Eight uprights per robot, 40 a year, join the lower frame of an outdoor robot to its roof bars. Take z from the ground.

The rail below has its top face at z = 210, and an M5 screw comes up through it on the upright's axis, 13 mm proud. The bar above has its underside at z = 360, with an M5 screw coming down on the same axis, 11 mm proud. Both bars are 20 mm wide.

At z = 302 an M5 screw passes through each of the four end uprights, along the robot, into a shell corner. Thin side panels are held to the outer face by M3 screws at z = 241, 285 and 329. Other panels have 5.6 mm thick tongues that slide down the upright's side from above.

A push on the robot's mast puts up to 50 N sideways on the top of one upright. One fitter assembles them, and mustn't have to sort left from right or top from bottom.

Tongues and M3 nuts both want a groove along the full height, and slotted 20 × 20 profile in 6063-T6 has one on every face. Its 6.2 mm slots take the 5.6 mm tongues with 0.3 mm each side. Sliding nuts in the outer slot serve all three panel screws without drilling.

The length is the gap itself, 150 mm, sawn square because the ends set the roof's height. The 4.2 mm core is tapped M5, 18 mm deep at both ends, more than either screw reaches. At the foot, 50 N × 150 mm = 7.5 N m, which the end screw holds over a 10 mm lever with 750 N. That is modest for M5.

The cross hole for the corner's screw lies 17 mm above the middle. I drill a second one 17 mm below, so the post fits either way up and all eight are alike. Anodising protects it outdoors.

The model, in CadQuery:

```python
"""Post."""

import cadquery as cq

WAIST_Z = 190
PROFILE, SLOT_W, LIP_T, SLOT_DEEP, CORE_D = 20, 6.2, 1.8, 6.1, 4.2  # 20 x 20 profile, slot 6
BAND_Z = WAIST_Z + PROFILE
ROOF_Z = 380
POST_L = ROOF_Z - PROFILE - BAND_Z
POST_TAP = 18
CORNER_SCREW_Z = 302
CLEAR = {3: 3.4, 4: 4.5, 5: 5.5, 6: 6.6, 8: 9}  # clearance holes


def profile_outline():
    """The 20 x 20 section with its four slots."""
    face, floor = PROFILE / 2, PROFILE / 2 - SLOT_DEEP
    half = [(2.8, floor), (5.5, floor + 2.7), (5.5, face - LIP_T), (SLOT_W / 2, face - LIP_T), (SLOT_W / 2, face), (face - 0.6, face)]
    side = half[::-1] + [(-x, y) for x, y in half]
    return [(x * c - y * s, x * s + y * c) for c, s in ((1, 0), (0, 1), (-1, 0), (0, -1)) for x, y in side]


def profile_bar(length, tapped=False):
    """A length of profile about z, centred; tapped M5 in both ends, if asked."""
    bar = (
        cq.Workplane("XY")
        .polyline(profile_outline())
        .close()
        .extrude(length / 2, both=True)
        .faces(">Z")
        .workplane(origin=(0, 0, 0))
        .hole(CORE_D)
    )
    for end in ("<Z", ">Z") if tapped else ():
        bar = bar.faces(end).workplane(origin=(0, 0, 0)).hole(5, POST_TAP)
    return bar


POST_HOLES = [way * (CORNER_SCREW_Z - BAND_Z - POST_L / 2) for way in (-1, 1)]  # it fits either way up

screw_holes = (
    cq.Workplane("XZ")
    .pushPoints([(0, z) for z in POST_HOLES])
    .circle(CLEAR[5] / 2)
    .extrude(PROFILE / 2, both=True)
)

result = profile_bar(POST_L, tapped=True).cut(screw_holes)
```
